A cylindrical 304L heat shield in an ion source, 397 mm in bore and 179 long, must give up to 2 kW to water flowing at 2 l/min and 4 bar, with no water joint inside the vacuum. From the shield's rear edge and axis, the water line comes in and out through 6.7 holes at x 55, y ±26 in a plate between -81 and -63, and its ends take hose fittings for 6.35 tube, clear of live terminals that reach -148. The shield has 16 mm openings at -2.5°, 25 up, and at +2.5°, 169 up, where the line may leave its wall; a live coil of 138 outer radius stands between 98 and 160, a ring crosses the front at 183, and 40 sets are needed a year.

No joint in the vacuum means one length of tube from hose to hose, about 5.8 m, bent from 6.35 × 0.9 stock. It is 304L like the shield, so the two can be brazed together and grow alike.

Four turns at 36 pitch spread the cooling over the shield's height. Their outside lies 0.05 mm from its wall, a gap that braze fills. The water warms by 2,000 / (0.033 × 4,190) = 14 K if it takes the full 2 kW. The 4.55 bore costs about 0.032 × 5,770 / 4.55 × ½ × 1,000 × 2.05² = 85,000 Pa, or 0.85 bar of the 4.

The upper end has to come back down past the live coil. It does so at x 152, which leaves nearly 13 mm to the coil and 35 to the turns.

All six bends in the two ends have a radius of 16, two and a half diameters, so one tool makes them. The ends reach 187 behind the shield, 39 beyond the terminals.

The part in FreeCAD (millimetres):

```python
"""Liner tube. Z counts from 17 behind the rear edge of the liner, which is the heat shield."""

import FreeCAD as App
import Part
from FreeCAD import Vector

TUBE_D = 6.35
TUBE_T = 0.9
TUBE_END_Z = -170
LINER_D = 400
LINER_T = 1.5
LINER_PITCH, LINER_TURNS, LINER_TUBE_Z = 36, 4, 42
LINER_PORT_X = 55
LINER_PORT_Y = 26
LINER_RISER_X = 152
COIL_BEND = 16
BRAZE_GAP = 0.1  # on the diameter
LINER_TUBE_R = LINER_D / 2 - LINER_T - (TUBE_D + BRAZE_GAP) / 2
LINER_TUBE_TOP = LINER_TUBE_Z + LINER_TURNS * LINER_PITCH


def liner_leg(y, z, riser=()):
    corners = [(LINER_PORT_X, TUBE_END_Z), (LINER_PORT_X, LINER_TUBE_Z), *riser, (LINER_TUBE_R, z)]
    return [Vector(x, y, height) for x, height in corners] + [Vector(LINER_TUBE_R, 0, z)]


def bent_path(points, bend):
    """Wire through the points, with its square corners rounded."""
    edges = []
    start = points[0]
    for before, corner, after in zip(points, points[1:], points[2:]):
        u = (before - corner).normalize()
        v = (after - corner).normalize()
        arc_start = corner + u * bend
        arc_end = corner + v * bend
        middle = corner + (u + v) * bend - (u + v).normalize() * bend
        edges.append(Part.LineSegment(start, arc_start).toShape())
        edges.append(Part.Arc(arc_start, middle, arc_end).toShape())
        start = arc_end
    edges.append(Part.LineSegment(start, points[-1]).toShape())
    return Part.Wire(edges)


def sweep_tube(path, end, frenet):
    """Tube along a path that ends at the point end, in a plane normal to Y."""
    outer, inner = [
        path.makePipeShell([Part.Wire(Part.makeCircle(r, end, Vector(0, 1, 0)))], True, frenet)
        for r in (TUBE_D / 2, TUBE_D / 2 - TUBE_T)
    ]
    return outer.cut(inner)


LINER_LEGS = [
    liner_leg(-LINER_PORT_Y, LINER_TUBE_Z),
    liner_leg(LINER_PORT_Y, LINER_TUBE_TOP, [(LINER_RISER_X, LINER_TUBE_Z), (LINER_RISER_X, LINER_TUBE_TOP)]),
]
radius = LINER_TUBE_R
pitch = LINER_PITCH
turns = LINER_TURNS
z = LINER_TUBE_Z
legs = LINER_LEGS

tubes = [sweep_tube(bent_path(leg, COIL_BEND), leg[-1], False) for leg in legs]
half_turn = sweep_tube(Part.makeHelix(pitch, pitch / 2, radius), Vector(-radius, 0, pitch / 2), True)
for i in range(round(2 * turns)):
    place = App.Placement(Vector(0, 0, z + i * pitch / 2), App.Rotation(Vector(0, 0, 1), 180 * i))
    tubes.append(half_turn.transformed(place.toMatrix()))
coil = tubes[0].multiFuse(tubes[1:])

result = coil
Part.show(result)
```
